A pneumatic valve has to stand upright beside a training robot, where learners can reach its overrides. The station plate offers two M4 threads 30 mm apart; take the point midway between them, on the plate's surface, as datum. The valve's mounting face is upright, 16 mm from the thread row toward the robot, and looks away from it. Two M3 screws pass through the valve, both 17 mm to the rear of the datum, at heights of 45.5 and 74.5 mm. With its coils the valve spans heights 12 to 108 mm. The robot's foot begins 30 mm from the thread row, and the plate ends 10 mm on the other side. A hose may be tugged with 50 N at a height of 60 mm. The setting is a dry classroom; 1,200 brackets a year.

An L of 3 mm DC01 does this with one bend. It is laser-cut, bent, tapped, tumbled and zinc plated.

The foot lies under the valve, on the side away from the robot, so the whole bracket stays between 19 mm on the robot's side and 8 mm on the other. Two 4.5 mm holes take the plate's screws.

The upright is 54 mm wide and 90 mm high. A 50 N tug acts 54 mm above the end of the bend: 50 × 54 / (54 × 3² / 6) = 33 MPa, well below yield. In 1.5 mm sheet it would be about 140 MPa, where this soft steel can begin to yield.

The thickness also gives the valve's M3 screws six turns of thread in the plate itself, so no nuts have to be held behind the upright, next to the robot.

The part in build123d (millimetres):

```python
"""Valve bracket. The origin is on the plate's surface under the robot's axis: x to the robot's front, y to its left, where the valve stands, z up. The brief's datum is at (-39, 112, 0)."""

import math
from collections import namedtuple
from build123d import *

Holes = namedtuple("Holes", "up level spots d depth kind through counterbore bottoming", defaults=("drill", False, None, False))
Flat = namedtuple("Flat", "up level rise outline cutter", defaults=(14,))


def ring(pcd, count, first=0, centre=(0, 0)):
    turns = [math.radians(first + 360 * k / count) for k in range(count)]
    return [(centre[0] + pcd / 2 * math.cos(a), centre[1] + pcd / 2 * math.sin(a)) for a in turns]


def toward(start, angle, distance):
    return ring(2 * distance, 1, angle, start)[0]


def grid(us, vs):
    return [(u, v) for u in us for v in vs]


def moved(outline, to, angle=0):
    return [(*toward(toward(to, angle, u), angle + 90, v), *rest) for u, v, *rest in outline]


def clear(up, level, spots, thread, depth, counterbore=None):
    return Holes(up, level, spots, CLEARANCE[thread], depth, "drill", True, counterbore and (COUNTERBORE[thread], counterbore))


PITCH = {2: 0.4, 2.5: 0.45, 3: 0.5, 4: 0.7, 5: 0.8, 6: 1, 8: 1.25}
CLEARANCE = {2: 2.4, 2.5: 2.9, 3: 3.4, 4: 4.5, 5: 5.5, 6: 6.6, 8: 9}
COUNTERBORE = {2.5: 5, 3: 6.5, 4: 8, 5: 10, 6: 11}
LEAD_IN = 0.5
PLATE = 3
ADAPTER_THICK = 12
STATION_SLOTS = 50
ADAPTER_AT = (-10, 12)
BOLT_SQUARE = 135
DATUM = 82
DATUM_PIN = 6
FOOT_SPOTS = grid((-BOLT_SQUARE / 2, BOLT_SQUARE / 2), (-BOLT_SQUARE / 2, BOLT_SQUARE / 2))
BRACKET_X, VALVE_X, VALVE_Y = -39, -47, 96  # the middles of bracket and valve, and the face between them
ADAPTER_CUTS = {
    "foot threads": Holes("+Z", 0, FOOT_SPOTS, 8, ADAPTER_THICK, "tap", True),
    "datum pins": Holes("+Z", 0, [*grid([DATUM + DATUM_PIN / 2], (-42, 42)), (0, DATUM + DATUM_PIN / 2)], DATUM_PIN, ADAPTER_THICK, "ream", True),
    "station screws": clear("+Z", 0, moved(grid(*[(-2 * STATION_SLOTS, 2 * STATION_SLOTS)] * 2), ADAPTER_AT), 6, ADAPTER_THICK),
    "valve bracket": Holes("+Z", 0, grid((BRACKET_X - 15, BRACKET_X + 15), [VALVE_Y + 16]), 4, ADAPTER_THICK, "tap", True),
}
BRACKET_WIDE, BRACKET_FOOT, BRACKET_HIGH = 54, 24, 90
VALVE_Z = 60
VALVE_SCREWS = grid([-9], (-14.5, 14.5))
Panel = namedtuple("Panel", "outline holes bends", defaults=((), ()))  # an outline, or plain corners; holes are outlines
Bend = namedtuple("Bend", "at out width angle panel")  # the middle of the edge, the way out of it, and what lies beyond: u along the edge, v away from it


def holes(spots, d):
    return [[(*spot, d / 2)] for spot in spots]


def corners(u0, v0, u1, v1):
    return [(u0, v0), (u1, v0), (u1, v1), (u0, v1)]


VALVE_BRACKET = Panel(corners(BRACKET_X - BRACKET_WIDE / 2, VALVE_Y + PLATE, BRACKET_X + BRACKET_WIDE / 2, VALVE_Y + BRACKET_FOOT), holes(ADAPTER_CUTS["valve bracket"].spots, CLEARANCE[4]),
                      [Bend((BRACKET_X, VALVE_Y + PLATE), -90, BRACKET_WIDE, 90, Panel(corners(-BRACKET_WIDE / 2, 0, BRACKET_WIDE / 2, BRACKET_HIGH - 2 * PLATE)))])
VALVE_THREADS = Holes("+Y", VALVE_Y, moved(VALVE_SCREWS, (VALVE_X, VALVE_Z)), 3, PLATE, "tap", True)
WAY = {"X": Vector(1, 0, 0), "Y": Vector(0, 1, 0), "Z": Vector(0, 0, 1)}
ACROSS = {"X": "YZ", "Y": "XZ", "Z": "XY"}


def sense(up):
    return -1 if up[0] == "-" else 1


def level_plane(axis, level):
    """A sketch plane across the axis, whose own x and y are the other two coordinates."""
    u, v = (WAY[a] for a in ACROSS[axis])
    return Plane(WAY[axis] * level, u, u.cross(v))


def seat(up, level, spot=(0, 0), turn=0):
    """A place on a face: z along the way the face looks, x turned from the face's first coordinate toward its second."""
    u, v = (WAY[a] for a in ACROSS[up[1]])
    a = math.radians(turn)
    return Plane(WAY[up[1]] * level + u * spot[0] + v * spot[1], u * math.cos(a) + v * math.sin(a), WAY[up[1]] * sense(up)).location


def arcs(outline, grow=0, least=0.5):
    """The corners of an outline grown all round: centre, signed radius, and the angles of the outward normal where each begins and ends."""
    normals = [math.degrees(math.atan2(b[1] - a[1], b[0] - a[0]) - math.acos((a[2] - b[2]) / math.dist(a[:2], b[:2]))) for a, b in zip(outline, outline[1:] + outline[:1])]
    corners = []
    for k, (u, v, r) in enumerate(outline):
        sweep = (normals[k] - normals[k - 1]) % 360 if r > 0 else -((normals[k - 1] - normals[k]) % 360)
        radius = max(r + grow, min(r, least)) if r > 0 else min(r + grow, max(r, -least))
        centre = (u, v) if radius == r + grow else toward((u, v), normals[k - 1] + sweep / 2, (r + grow - radius) / math.cos(math.radians(sweep / 2)))
        corners.append((centre, radius, normals[k - 1], normals[k - 1] + sweep))
    return corners


def contour(axis, level, outline, grow=0):
    at = level_plane(axis, level).from_local_coords
    if len(outline) == 1:
        return Wire.make_circle(outline[0][2] + grow, Plane(seat("+" + axis, level, outline[0])))
    corners = [[at(toward(centre, a, r)) for a in (a0, (a0 + a1) / 2, a1)] for centre, r, a0, a1 in arcs(outline, grow)]
    return Wire([edge for p, q in zip(corners, corners[1:] + corners[:1]) for edge in (Edge.make_three_point_arc(*p), Edge.make_line(p[2], q[0]))])


def prism(axis, outline, start, end, grow=0):
    return Solid.extrude(Face(contour(axis, start, outline, grow)), WAY[axis] * (end - start))


def spun(section, place=Location()):
    """A section of (radius, z) points revolved about the place's z."""
    return Solid.revolve(Face(Wire.make_polygon([(r, 0, z) for r, z in section])), 360, Axis.Z).moved(place)


def hole_section(holes):
    """(radius, z) of what drill, tap and counterbore take away, from the face down."""
    r, depth = holes.d / 2, holes.depth + holes.through
    mouth = [(holes.counterbore[0] / 2, 0), (holes.counterbore[0] / 2, -holes.counterbore[1]), (r, -holes.counterbore[1])] if holes.counterbore else [(r, 0)]
    if holes.through or holes.kind == "drill":
        return [(0, 0), *mouth, (r, -depth), (0, -depth)]
    pilot, deeper = pilot_drill(holes)
    return [(0, 0), *mouth, (r, -depth), (pilot / 2, -depth), (pilot / 2, -depth - deeper), (0, -depth - deeper)]


def pilot_drill(holes):
    """The drill before a tap or reamer, and how much deeper it goes; a bottoming tap follows a flat-ended drill."""
    return (holes.d - PITCH[holes.d], (1.75 if holes.bottoming else 3) * PITCH[holes.d]) if holes.kind == "tap" else (holes.d - (0.2 if holes.d < 13 else 0.25), 1)


def removed(cut):
    """The solids that one machined feature takes away."""
    way = sense(cut.up)
    if isinstance(cut, Holes):
        return [spun(hole_section(cut), seat(cut.up, cut.level, spot)) for spot in cut.spots]
    if isinstance(cut, Flat):
        return [prism(cut.up[1], cut.outline, cut.level, cut.level + way * cut.rise)]
    r, depth = cut.d / 2, way * (cut.level - cut.floor)
    mouth = [(r + LEAD_IN, 0), (r, -LEAD_IN)] if cut.fit else [(r, 0)]
    return [spun([(0, 0), *mouth, (r, -depth), (0, -depth)], seat(cut.up, cut.level, cut.centre))]


def machine(cuts, **islands):
    """Cuts the features from the part being built; an island is an outline that the feature of that name leaves standing."""
    for name, cut in cuts.items():
        solids, island = removed(cut), islands.get(name.replace(" ", "_"))
        if island:
            solids = [solids[0].cut(removed(cut._replace(outline=island))[0])]
        add(solids, mode=Mode.SUBTRACT)


def panel_face(panel):
    if all(len(corner) == 3 for corner in panel.outline):
        rim = contour("Z", 0, panel.outline)
    else:
        rim = Wire.make_polygon(panel.outline)
    return Face(rim, [contour("Z", 0, hole) for hole in panel.holes])


def folded(panel, thick, place=Location()):
    """The solids of a panel, of its bends, and of the panels beyond them."""
    solids = [Solid.extrude(panel_face(panel), (0, 0, thick)).moved(place)]
    for bend in panel.bends:
        edge = place * Pos(*bend.at) * Rot(0, 0, bend.out - 90)
        pivot = 2 * thick if bend.angle > 0 else -thick
        across = Face(Wire.make_polygon([(x * bend.width / 2, 0, z) for x, z in ((-1, 0), (1, 0), (1, thick), (-1, thick))]))
        solids.append(Solid.revolve(across, abs(bend.angle), Axis((0, 0, pivot), (bend.angle, 0, 0))).moved(edge))
        solids += folded(bend.panel, thick, edge * Pos(0, 0, pivot) * Rot(bend.angle, 0, 0) * Pos(0, 0, -pivot))
    return solids


with BuildPart() as bracket:
    add(folded(VALVE_BRACKET, PLATE))
    machine({"threads": VALVE_THREADS})

result = bracket.part
```
